This is the pressure body of a tractor gear pump. It surrounds two gears, 38.94 mm across and 22 wide at 33 mm centres, with a 4.8 mm plate at each end and 0.2 mm of total play; behind them it holds two 20 × 20 mm bushes, whose journals run 21.1 mm past the chamber floor. At the joint face a cover's boss, made to the chamber's outline, enters 4.5 mm, a 2.5 mm O-ring cord seals, and four M10 bolts, 28 mm across and 29.5 mm along from the midpoint between the shafts, enter 15.5 mm. Pipe flanges (14 mm bore, four M8 on a 38 mm circle) meet it 26.5 mm behind the joint, 40 mm out on each side. The rear plate's rubber seal ends in the inlet-side floor corner. Along the rest of the chamber wall that plate's back edge is bevelled 2.8 mm at 45°, and a groove across its back, 3 mm wide and 2 mm deep, opens to the inlet 12 mm from the plane of the shafts. Bush leakage must return to the inlet. Pressure is 160 bar, with 250 bar peaks; 20,000 are needed yearly.

At 20,000 a year I cast it in A356 in a gravity die, parted through both shaft axes, with a core slide for the chamber and 2° of draft. The castings must be heat-treated to T6, which yields at about 185 MPa: the floor corner sees 90 MPa at 160 bar, so 141 MPa at the 250 bar peaks, and A356 as cast would yield there.

The chamber is two 39 mm bores, 4.5 + 22 + 9.6 + 0.2 = 36.3 mm deep, bored in one clamping with the bush seats. Its outlet side is straight, which gives the oil a passage between the gears and makes the boss fit one way only. The walls round the bores are about 15 mm thick beside the joint and 10 mm behind the bolt lugs, and taper only near the floor. The floor corner is R3 to spread stress, except where the seal's legs land: there it is R0.5, so that the rubber can fill it.

On the inlet side a 20 mm pocket, 18 mm long, spreads oil over the teeth. The bush seats are 22 mm deep, and 4.5 mm galleries beside them lead leakage back to the inlet channel. The lugs are 24 mm thick, enough for M10 threads tapped 18 mm deep. A 1.9 mm deep groove squeezes the O-ring by 24%.

CAD program (build123d, mm):

```python
"""Housing."""

import math
from build123d import *

CENTRES = 33
CHAMBER_D = 39
GEAR_W = 22
AXIS_Y = CENTRES / 2
AXES = [(0, AXIS_Y), (0, -AXIS_Y)]
STOCK, DRAFT, POCKET_DRAFT = 1.2, 2, 5
TAP_DRILL = {6: 5, 8: 6.8, 10: 8.5}
DRILL_POINT, LEAD_IN, EDGE_BREAK = 140, 0.5, 0.3
FLANGE_H = 114.5
BOLT_X = 28
BOLT_Y = 29.5
BOLT_D = 10
BOLT_TAPPED = 18
BOLT_DRILLED = 20.5
BOSS_H = 4.5
BOSS_WAIST_R = 8
JOINT_R, LUG_R, COLLAR_T, COLLAR_BLEND, BLEND = 35, 8.5, 24, 4.5, 2
BODY_R, BODY_L, TAIL_ANGLE, TAIL_L = 29.5, 32.5, 33, 58
NOSE_W, NOSE_H, HOUSING_L = 41, 63.5, 62.5  # round the rear bearings
FLOOR_R = 3  # the chamber's corner peaks at 90 MPa under 160 bar
LEG_CORNER_R, LEG_PATH_W, LEG_PATH_FROM, LEG_PATH_TO = 0.5, 10, -40, 10  # a tight corner and a lead-in where the seal legs go
LEG_PATH_R = (CHAMBER_D - LEG_PATH_W) / 2
ARROW_Y, ARROW_L, ARROW_W, ARROW_DEPTH, ARROW_H = 13, 14, 7, 7, 0.6  # shows the rotation, on the inlet side
PAD_X, PORT_DEPTH, PORT_D, PORT_CIRCLE, PAD_ARM_W, PAD_DIAMOND = 40, 26.5, 14, 38, 15.5, 21
PORT_THREAD, PORT_TAPPED, PORT_DRILLED = 8, 12, 14
CHANNEL_X, CHANNEL_D = 12, 14  # leads the inlet along the gears and behind both plates
SUCTION_X, SUCTION_D, SUCTION_FROM, SUCTION_L = 13.5, 20, 13, 18  # a pocket that spreads the inlet over the teeth
BUSH_D = 20
BUSH_SEAT = 22
GALLERY_X, GALLERY_Y, GALLERY_D, GALLERY_L = 12, 7, 4.5, 21.2
RECESS_X, RECESS_Y, RECESS_D, RECESS_W = 4, 13.3, 19, 2  # joins each seat's far end to its gallery
GALLERIES, RECESSES = [(GALLERY_X, GALLERY_Y), (GALLERY_X, -GALLERY_Y)], [(RECESS_X, RECESS_Y), (RECESS_X, -RECESS_Y)]
PLATE_T = 4.8
PLATE_WAIST_R = 4
FILM, FLOAT = 0.03, 0.07  # oil between gear and plate, which pressure thins to 0.01, and the gap behind the plate
STACK = GEAR_W + 2 * (FILM + PLATE_T + FLOAT)
CHAMBER_DEPTH = BOSS_H + STACK
ORING_R = 22.75
ORING_GROOVE_W = 3.3
ORING_GROOVE_DEPTH = 1.9
CORNERS = [(-1, 1), (1, 1), (1, -1), (-1, -1)]
BOLTS = [(x * BOLT_X, y * BOLT_Y) for x, y in CORNERS]
DOWN = (Align.CENTER, Align.CENTER, Align.MAX)
OUTWARD = (Align.MIN, Align.CENTER)


def tan(degrees):
    return math.tan(math.radians(degrees))


def level(shape, z):
    """The edges that lie at height z."""
    return shape.edges().filter_by(lambda e: all(abs((e @ t).Z - z) < 1e-3 for t in (0, 0.5, 1)))


def kinks(sketch):
    """The corners of a sketch that aren't rounded yet."""
    def sharp(v):
        ways = [e % t for e in sketch.edges() for t in (0, 1) if (e @ t - Vector(v)).length < 1e-4]
        return abs(ways[0].dot(ways[1])) < 0.9999
    return sketch.vertices().filter_by(sharp)


def point(d):
    """The length of a drill's point."""
    return d / 2 / tan(DRILL_POINT / 2)


def drilling(d, depth, thread=0, tapped=0, sink=0, sink_angle=90):
    """The room of a blind hole down from z = 0, with its drill point, thread and countersink."""
    with BuildPart(mode=Mode.PRIVATE) as room:
        with BuildSketch(Plane.XZ):
            Polygon((0, 0), (0, -depth - point(d)), (d / 2, -depth), (d / 2, 0), align=None)
            Polygon((0, 0), (0, -sink / 2 / tan(sink_angle / 2)), (sink / 2, 0), align=None)
            if thread:
                Rectangle(thread / 2, tapped, align=(Align.MIN, Align.MAX))
        revolve(axis=Axis.Z)
    return room.part


def joint_outline():
    """Where cover and housing meet: an oval with a lug for each bolt."""
    with BuildSketch(mode=Mode.PRIVATE) as outline:
        SlotCenterToCenter(CENTRES, 2 * JOINT_R, rotation=90)
        with Locations((BOLT_X, 0), (-BOLT_X, 0)):
            SlotCenterToCenter(2 * BOLT_Y, 2 * LUG_R, rotation=90)
        fillet(kinks(outline), 5)
    return outline.sketch


def drafted(outline, start, end, angle=DRAFT, blend=0):
    """An outline at height start, narrowing up or down to height end, where its edge may be rounded."""
    solids = []
    for face in outline.faces():
        with BuildPart(mode=Mode.PRIVATE) as body:
            extrude(Pos(Z=start) * face, end - start, dir=(0, 0, 1))
            if angle:
                draft(body.faces().filter_by(Plane.XY, reverse=True), Plane.XY.offset(start), math.copysign(angle, end - start))
            if blend:
                fillet(level(body, end), blend)
        solids.append(body.solid())
    return Part(solids)


def figure_eight(d, waist=PLATE_WAIST_R):
    with BuildSketch(mode=Mode.PRIVATE) as outline:
        with Locations(*AXES):
            Circle(d / 2)
        split(bisect_by=Plane.YZ)
        fillet(kinks(outline).sort_by(Axis.X)[-1], waist)
        mirror(about=Plane.YZ)
    return outline.sketch


def chamber_outline(d):
    """Both bores, joined by a straight wall on the outlet side."""
    with BuildSketch(mode=Mode.PRIVATE) as outline:
        add(figure_eight(d, BOSS_WAIST_R))
        Rectangle(d / 2, CENTRES, align=(Align.MAX, Align.CENTER))
    return outline.sketch


def rim_slots(r, start, end, width):
    """A curved slot about each shaft; angles run from the inlet side, away from the mesh."""
    with BuildSketch(mode=Mode.PRIVATE) as slots:
        with BuildLine(mode=Mode.PRIVATE):
            arc = CenterArc(AXES[0], r, start, end - start)
        SlotArc(arc, width)
        mirror(about=Plane.XZ)
    return slots.sketch


def bearing_rooms():
    """Both bush seats with their drains, down from z = 0."""
    gallery = drilling(GALLERY_D, GALLERY_L, sink=GALLERY_D)
    with BuildPart(mode=Mode.PRIVATE) as rooms:
        with Locations(*AXES):
            Cylinder(BUSH_D / 2, BUSH_SEAT, align=DOWN)
            Cone(BUSH_D / 2, BUSH_D / 2 + LEAD_IN, LEAD_IN, align=DOWN)
        with BuildSketch(Plane.XY.offset(-BUSH_SEAT)):
            SlotCenterPoint((Vector(AXES[0]) + RECESSES[0]) / 2, RECESSES[0], RECESS_D)
            mirror(about=Plane.XZ)
        extrude(amount=RECESS_W)
        with Locations(*GALLERIES):
            add(gallery)
    return rooms.part


def pad_outline():
    """A port pad; the square arm, along -x, runs on past the joint face."""
    with BuildSketch(mode=Mode.PRIVATE) as pad:
        RegularPolygon(PAD_DIAMOND, 4)
        for turn in (0, 90):
            SlotCenterToCenter(PORT_CIRCLE, PAD_ARM_W, rotation=turn)
        Rectangle(2 * PORT_DEPTH, PAD_ARM_W, align=(Align.MAX, Align.CENTER))
        fillet(kinks(pad), 6)
    return pad.sketch


def housing_casting():
    """Drafted along x, from a parting through both shaft axes."""
    joint, pad = joint_outline(), offset(pad_outline(), PAD_X * tan(DRAFT))
    with BuildPart() as collar:
        add(drafted(joint, STOCK, -BODY_L))
        split(bisect_by=Plane((BOLT_X + LUG_R, 0, -COLLAR_T), z_dir=(-tan(DRAFT), 0, 1)))
        fillet(collar.faces().sort_by(Axis.Z)[0].edges(), COLLAR_BLEND)
    with BuildSketch() as oval:
        SlotCenterToCenter(CENTRES, 2 * BODY_R, rotation=90)
    with BuildSketch() as nose:
        SlotOverall(NOSE_H, NOSE_W, rotation=90)
    with BuildSketch() as arrow:
        Rectangle(ARROW_L / 2, ARROW_W / 3, align=OUTWARD)
        Polygon((ARROW_L / 2, -ARROW_W / 2), (ARROW_L, 0), (ARROW_L / 2, ARROW_W / 2), align=None)
    with BuildPart() as casting:
        add(drafted(oval.sketch, -BODY_L, -TAIL_L, TAIL_ANGLE))
        add(drafted(nose.sketch, -BODY_L, -HOUSING_L - 2 * STOCK, POCKET_DRAFT, 6))
        fillet(casting.edges(Select.NEW).filter_by_position(Axis.Z, -HOUSING_L, -BODY_L - 1), 3)
        extrude(oval.sketch, -BODY_L)
        fillet(level(casting, -BODY_L), 5)
        add(collar.part)
        fillet(casting.edges(Select.NEW), BLEND)
        add(Pos(Z=-PORT_DEPTH) * Rot(Y=90) * drafted(pad, 0, PAD_X + STOCK))
        fillet(casting.edges(Select.NEW).filter_by_position(Axis.Z, -HOUSING_L, 0), BLEND)
        split(bisect_by=Plane.XY.offset(STOCK), keep=Keep.BOTTOM)
        split(bisect_by=Plane((NOSE_W / 2, 0, -HOUSING_L - STOCK), z_dir=(-tan(DRAFT), 0, 1)))
        split(bisect_by=Plane.YZ)
        mirror(about=Plane.YZ)
        add(Pos(BOLT_X + LUG_R, ARROW_Y, -ARROW_DEPTH) * (Plane.YZ * drafted(arrow.sketch, -1, ARROW_H, 10)))
    return casting.part


casting = housing_casting()
bolt = drilling(TAP_DRILL[BOLT_D], BOLT_DRILLED, BOLT_D, BOLT_TAPPED, BOLT_D + 2 * LEAD_IN)
screw = drilling(TAP_DRILL[PORT_THREAD], PORT_DRILLED, PORT_THREAD, PORT_TAPPED, PORT_THREAD + 2 * LEAD_IN)
port = drilling(PORT_D, PAD_X - CHANNEL_X, sink=PORT_D + 2 * LEAD_IN)
bores, channel, bearings = chamber_outline(CHAMBER_D), Pos(CHANNEL_X, 0) * Circle(CHANNEL_D / 2), bearing_rooms()
leg_paths, mouths = [rim_slots(LEG_PATH_R, LEG_PATH_FROM, LEG_PATH_TO, LEG_PATH_W + more) for more in (0, 2 * LEAD_IN)]
with BuildPart() as housing:
    add(casting)
    Box(2 * PAD_X, FLANGE_H, HOUSING_L, align=DOWN, mode=Mode.INTERSECT)
    chamfer([edge for k in (0, -1) for edge in housing.faces().sort_by(Axis.X)[k].edges()], EDGE_BREAK)
    add(drafted(bores, 0, -CHAMBER_DEPTH, 0, FLOOR_R), mode=Mode.SUBTRACT)
    add(drafted(channel, 0, -CHAMBER_DEPTH, 0, LEG_CORNER_R), mode=Mode.SUBTRACT)
    add(drafted(leg_paths, 0, -CHAMBER_DEPTH, 0, LEG_CORNER_R), mode=Mode.SUBTRACT)
    add(drafted(mouths, 0, -2, 30), mode=Mode.SUBTRACT)
    with Locations((SUCTION_X, 0, -SUCTION_FROM)):
        Cylinder(SUCTION_D / 2, SUCTION_L, align=DOWN, mode=Mode.SUBTRACT)
    with BuildSketch():
        SlotCenterToCenter(CENTRES, 2 * ORING_R + ORING_GROOVE_W, rotation=90)
        SlotCenterToCenter(CENTRES, 2 * ORING_R - ORING_GROOVE_W, rotation=90, mode=Mode.SUBTRACT)
    extrude(amount=-ORING_GROOVE_DEPTH, mode=Mode.SUBTRACT)
    add(Pos(Z=-CHAMBER_DEPTH) * bearings, mode=Mode.SUBTRACT)
    with Locations(*BOLTS):
        add(bolt, mode=Mode.SUBTRACT)
    with Locations(*[Pos(side * PAD_X, 0, -PORT_DEPTH) * Rot(Y=side * 90) for side in (1, -1)]):
        add(port, mode=Mode.SUBTRACT)
        with PolarLocations(PORT_CIRCLE / 2, 4):
            add(screw, mode=Mode.SUBTRACT)

result = housing.part
```
